Under the head of a serving robot, an arch spans a tray, and its inside needs a clean lining that hides a steel hoop. Take the tray's surface and its centre as datum. The front and rear covers have arch openings 262 wide at the tray, leaning in 1 degree per side, 89 high, with 78 mm corner radii; the lining should be flush with those edges. The covers' inner faces are 114 apart. The hoop's inner faces are 135 from the middle and 93 above the tray. The feet stand on ledges of the tray, at its surface level. Four screws in the hoop's crown, on a 20 x 20 square about the centre, must stay reachable from below with a hex key. Cups knock against the lining and it is wiped daily, but it carries no load. Yearly need: 1,000.

The lining needs a smooth visible face and no strength, so it is a plain ABS moulding. It is 2.5 mm thick, which leaves at least 1.5 mm to the hoop at the sides and at the crown.

Its inner face follows the openings exactly: 1 degree of lean and 78 mm corners. The same lean lets it come off the mould downward without slides. It is 113.8 mm deep at the feet and narrows slightly toward the crown, so it slips between the two covers and its raw edges lie hidden behind them.

It has no screw bosses. The feet are bonded to the tray's ledges, and the covers hold it front and rear. Four 11 mm holes in the crown let a key reach the screws with the lining in place. They stay visible from below, which I accept for the sake of service.

CAD program (OpenSCAD, mm):

```openscad
// Arch liner. Heights count from the floor, 705 below the tray's surface; x runs from front to rear.

$fn = 192;
eps = 0.01;

SIDES = [-1, 1];

WALL = 3;
DRAFT = 1;
FACET_X = 60;
TRAY_Z = 705;
TRAY_EDGE = 5;
TRAY_UNDER = TRAY_Z - TRAY_EDGE;
ARCH_HALF = 131;
ARCH_TOP = 794;
ARCH_R = 78;
LINER_T = 2.5;
BLOCK_SCREWS = grid(20, 20);

half = FACET_X - WALL - 0.1;

// The four corners of a pattern a by b.
function grid(a, b, at = [0, 0]) =
    [for (i = SIDES, j = SIDES) [at[0] + i * a / 2, at[1] + j * b / 2]];

// Half the arch's width at height z.
function arch_half(z, grow = 0) = ARCH_HALF + grow - (z - TRAY_Z) * tan(DRAFT);

// The opening under the arch, in y and z.
module arch_outline(grow = 0, low = TRAY_UNDER) {
    r = ARCH_R + grow;
    cz = ARCH_TOP + grow - r;
    cy = arch_half(cz, grow) - r / cos(DRAFT);
    steps = $fn / 4;
    // up the drafted side, then round the corner to the flat top
    side = [
        [arch_half(low, grow), low],
        for (i = [0:steps])
            let (a = DRAFT + (90 - DRAFT) * i / steps)
            [cy + r * cos(a), cz + r * sin(a)]
    ];
    polygon(concat(
        side,
        [for (i = [len(side) - 1:-1:0]) [-side[i][0], side[i][1]]]
    ));
}

// The liner's drafted ends, in x and z.
module end_outline(height = 100, angle = 89.4) {
    top = half - height / tan(angle);
    translate([0, TRAY_Z])
        polygon([[-half, 0], [half, 0], [top, height], [-top, height]]);
}

difference() {
    intersection() {
        rotate([90, 0, 90])
            linear_extrude(height = 2 * FACET_X, center = true)
                difference() {
                    arch_outline(LINER_T, TRAY_Z);
                    arch_outline();
                }
        rotate([90, 0, 0])
            linear_extrude(height = 400, center = true)
                end_outline();
    }
    // a key reaches the neck's four screws
    for (at = BLOCK_SCREWS)
        translate([at[0], at[1], ARCH_TOP - eps])
            cylinder(r = 5.5, h = LINER_T + 2 * eps);
}
```
